The two steering pins of an indoor rover stand on its deck, and this part holds their upper ends so that they can't lean. Taking the point midway between the pins as datum, y to the rear, the pins are at (±93, 0), with heads 7.94 mm in diameter and 3 mm high. An M4 screw in each head holds a 12 mm washer down on the part. Four M4 pillars carry the part at (±72, −8) and (±36.1, 19). A wheel hitting an edge pushes a pin's head sideways with about 180 N. A steering post on the slider passes through this height behind y = 50, and another deck lies 22 mm above the pillars' tops. Five hundred are needed a year.

Only two holes matter here. They fix the pins' lean, so they are reamed to 8 mm in a jig after laser cutting and held to 0.1 mm in position. Over the 46 mm between the pins' two supports, 0.1 mm is 0.12° of lean. The pillar holes stay as cut at 4.5 mm and let the plate settle on the pins.

A thickness of 3 mm matches the heads, which end flush with the top. The bearing pressure is small: 180 N / (8 x 3 mm²) = 7.5 MPa. Each end is a 14 mm radius around its pin, which leaves 10 mm of metal around the hole and a full seat for a 12 mm washer.

One plate across both pins lets their sideways loads partly cancel within it. Toward the back it narrows to 88 mm behind the rear pillars and ends at y = 25, far ahead of the steering post. The material is 6061-T6.

CAD program (CadQuery, mm):

```python
"""Kingpin plate.

The origin lies in the underside, 160 mm behind the point midway between the pins, so y here is the brief's y less 160.
"""

import math
import cadquery as cq

WHEELBASE = 320
FRONT_Y = -WHEELBASE / 2
SIDES = (1, -1)
PLATE = 3
CLEAR = {3: 3.4, 4: 4.5, 5: 5.5, 6: 6.6}  # clearance holes, ISO 273 medium


def both(*points):
    """Each point on the left, then mirrored on the right."""
    return [(side * x, y) for x, y in points for side in SIDES]


F688 = (8, 16, 5, 18, 1.1, 10.6, 14)
FRAME_FRONT, FRAME_BACK, FRAME_X, FRAME_BACK_X = -174, -135, 78, 44
FRONT_PILLAR, STOP_PILLAR_Y = (72, -168), -141
KINGPIN_X = 93
ARM = (-13, 36)
INNER_LOCK = 28
SLIDER_X = 18
TIE_X, TIE_Y = 10, FRONT_Y + ARM[1]
TIE_L = KINGPIN_X + ARM[0] - TIE_X


def slide_at(angle):
    """How far the slider stands to the left when the left knuckle has turned left by this angle."""
    a = math.radians(angle)
    tip_x = KINGPIN_X + ARM[0] * math.cos(a) - ARM[1] * math.sin(a)
    tip_y = FRONT_Y + ARM[0] * math.sin(a) + ARM[1] * math.cos(a)
    return tip_x - math.sqrt(TIE_L**2 - (tip_y - TIE_Y) ** 2) - TIE_X


TRAVEL = round(-slide_at(INNER_LOCK), 1)
HEX_AF = {3: 5.5, 4: 7}
PILLARS = both(FRONT_PILLAR, (SLIDER_X + TRAVEL + HEX_AF[4] / 2, STOP_PILLAR_Y))  # the rear pair stops the slider
KINGPINS = both((KINGPIN_X, FRONT_Y))

end = FRONT_Y - FRAME_FRONT
plate = (
    cq.Workplane("XY")
    .moveTo(-KINGPIN_X, FRAME_FRONT)
    .lineTo(KINGPIN_X, FRAME_FRONT)
    .threePointArc((KINGPIN_X + end, FRONT_Y), (KINGPIN_X, FRONT_Y + end))
    .lineTo(FRAME_X, FRONT_Y + end)
    .lineTo(FRAME_BACK_X, FRAME_BACK)
    .lineTo(-FRAME_BACK_X, FRAME_BACK)
    .lineTo(-FRAME_X, FRONT_Y + end)
    .lineTo(-KINGPIN_X, FRONT_Y + end)
    .threePointArc((-KINGPIN_X - end, FRONT_Y), (-KINGPIN_X, FRAME_FRONT))
    .close()
    .extrude(PLATE)
    .pushPoints(KINGPINS)
    .circle(F688[0] / 2)
    .cutBlind(PLATE)
    .pushPoints(PILLARS)
    .circle(CLEAR[4] / 2)
    .cutBlind(PLATE)
)

result = plate
```
